A forklift's upright lifting ram, 63 mm in diameter, is lowered in from above and must be steadied near its top, where the fixed ends of two lifting chains are also anchored. Measured from the ram's axis, the bulkhead that carries this piece has its face 55.5 mm ahead, and the chains' M12 anchor bolts stand 40 mm ahead and 62 mm to each side, each pulling upward with 7.5 kN and adjusted by a nut from below. From 20 mm behind the axis on, the carriage passes, with a round recess of 97 mm diameter about the ram, and so do the moving chains, 20 mm wide, at 40 mm and 62 mm to each side; from 95 mm to each side on, the carriage passes ahead of the axis too; 200 pieces are needed a year.

One flat piece can do both jobs: a ring round the barrel that widens into a foot on the bulkhead. I cut it by laser from 20 mm S355 and weld it on. The anchor nuts' corners come within 5.1 mm of the bulkhead, where a 4 mm fillet with its legs of 5.7 mm would keep them off the plate. So the seams above and below the plate are left out for 15 mm to each side of both bolts.

The foot is 168 wide, which leaves at least 11 mm to the carriage at each side. Both chains pull 15.5 mm from the weld, so the plate there bears 15,000 x 15.5 / (168 x 20² / 6) = 21 MPa, or 37 MPa if only the 94 mm of seam between the bolts is counted. The thickness also gives the anchor nuts a stiff seat.

The bore is 63.6, which lets the barrel drop through with 0.3 mm all round and still keeps it upright. Behind the barrel the ring reaches 45.5 mm from the axis, 3 mm short of the carriage, and it curves away before it meets the moving chains. The anchor holes are 13.5 mm, and at least 15 mm of plate remains beside and behind them.

The part in OpenSCAD (millimetres):

```openscad
// Ram bracket.

$fn = 192;

SIDES = [-1, 1];  // near, far
CLEAR_12 = 13.5;
MAST_D = 111;
MAST_X = MAST_D / 2;
BARREL_D = 63;
CHAIN_Y = 62;
CHAIN_H = 12;
TREAD_D = 68;
CHAIN_R = (TREAD_D + CHAIN_H) / 2;
ANCHOR_T = 20;

HALF_W = CHAIN_Y + 22;
CORNER_R = 8;
eps = 0.01;

module hole(diameter) {
    translate([0, 0, -eps])
        cylinder(d = diameter, h = ANCHOR_T + 2 * eps);
}

module plate() {
    offset(r = CORNER_R) offset(delta = -CORNER_R)
        polygon([
            [MAST_X, -HALF_W], [MAST_X, HALF_W],
            [20, HALF_W], [0, 30],
            [0, -30], [20, -HALF_W]
        ]);
    // square corners against the mast
    translate([MAST_X - 2 * CORNER_R, -HALF_W])
        square([2 * CORNER_R, 2 * HALF_W]);
}

difference() {
    linear_extrude(ANCHOR_T)
        union() {
            circle(r = BARREL_D / 2 + 14);
            plate();
        }
    hole(BARREL_D + 0.6);
    for (side = SIDES)
        translate([CHAIN_R, side * CHAIN_Y, 0])
            hole(CLEAR_12);
}
```
